- Front side of the worktop round a washing tank. It bridges tank and frame, borders the recess for the lids and sheds drips clear of the panels.
- Datum: middle of the machine, shop floor. The worktop's outline is 3650 x 2400 mm, its top 2090 mm up.
- The tank's lip is at 2066 mm and reaches 1026 mm forward; the outer 8 mm are for this part. The lid recess runs from 1631 mm left to 1241 mm right.
- A frame rail lies under the top at 2088 mm, from 1113.5 to 1173.5 mm forward.
- The front panels' faces are 1175 mm forward, their upper edges 2050 mm up. They rise up to 25 mm when unhooked.
- The adjoining side tops are 194 mm deep on the left and 584 mm on the right.
- Allow for a 35 kg lid stood on its 954 mm edge.
- Wet, with alkaline drips.
- 12 a year.

One strip of 2 mm stainless 304, laser cut and folded three times, does all the jobs; a dozen a year would not pay for a tool.

From the inside out, a 24 mm upstand stands on the tank's lip and forms the recess wall. The top is 182 mm deep and lies on the frame rail. A 60 mm skirt ends 20 mm below the panels' upper edges, so drips fall outside them. A 22 mm return turns the cut edge inward and leaves 3 mm to the panels. Above the panels 38 mm stay free for unhooking.

Between rail and upstand the top spans 93.5 mm. A lid on its edge gives about 13 MPa there (343 N x 93.5 / 4 on 954 x 2 mm).

The mitres run from the outer corners to the recess's corners. As the side tops differ in depth, the left one lies at about 43° to the front edge and the right one at only 17°. The skirt keeps the full 3650 mm, and the side skirts butt against it.

The part in OpenSCAD (millimetres):

```openscad
// Front rim. x = 0 is the middle of the machine, y = 0 the skirt's front face, 1200 mm forward of the datum,
// and z = 0 the top's upper face, 2090 mm above the shop floor; y runs to the rear.

$fn = 96;

LENGTH = 3650;
WIDTH = 2400;
HEIGHT = 2090;
OVERHANG = 25;
RAIL = [80, 120, 3];
GIRDER = [60, 120, 4];
BEARER = [40, 80, 3];  // these three are tubes of the base and under the tank: wide, high, wall
BASE_Z = 120;
BASE_TOP = BASE_Z + RAIL[1];
RIM_SHEET = 2;
RIM_SKIRT = 60;
RIM_RETURN = OVERHANG - 3;  // the rim is set on 4.5 mm gauge strips in the panels' slot, and tacked to the top rails
TANK_L = 2800;
TANK_W = 1900;
TANK_H = 1623;
TANK_SHEET = 3;
TANK_X = -195;
FLOOR_Z = BASE_TOP + GIRDER[1] + BEARER[1] + TANK_SHEET;
// the tank's lip at the long walls, where the lids overlap it by 60, and at the ends; the rim's share of it
LEDGE = 76;
END_LEDGE = 44;
LEDGE_LAND = 8;
LEDGE_Z = FLOOR_Z + TANK_H;

WELL_X = TANK_L / 2 + END_LEDGE - LEDGE_LAND;
WELL_Y = TANK_W / 2 + LEDGE - LEDGE_LAND;
deep = WIDTH / 2 - WELL_Y;
well = [TANK_X - WELL_X, TANK_X + WELL_X];

bend = 2 * RIM_SHEET;
end = LENGTH / 2;
eps = 1;

// Rectangle around the folded section, set in by inset, with rounded corners.
module envelope(inset, radius) {
    offset(r = radius)
        offset(delta = -inset - radius)
            translate([0, -RIM_SKIRT])
                square([deep, RIM_SKIRT]);
}

// Folded sheet: each inside radius is one thickness.
module section() {
    difference() {
        envelope(0, bend);
        envelope(RIM_SHEET, RIM_SHEET);
        // open between the return and the upstand
        translate([RIM_RETURN, -RIM_SKIRT - eps])
            square([deep - RIM_RETURN + eps, RIM_SKIRT + eps + LEDGE_Z - HEIGHT]);
    }
}

mitres = [
    [bend - end, -1], [end - bend, -1], [end - bend, bend],
    [well[1] + bend, deep - bend], [well[1], deep - bend], [well[1], deep + 1],
    [well[0], deep + 1], [well[0], deep - bend], [well[0] - bend, deep - bend],
    [bend - end, bend]
];

union() {
    intersection() {
        rotate([90, 0, 90])
            linear_extrude(height = LENGTH, center = true)
                section();
        translate([0, 0, -RIM_SKIRT - 1])
            linear_extrude(height = RIM_SKIRT + 2)
                polygon(mitres);
    }
    // the skirts meet at the corners
    translate([-end, 0, bend - RIM_SKIRT])
        cube([LENGTH, RIM_SHEET, RIM_SKIRT - 2 * bend]);
}
```
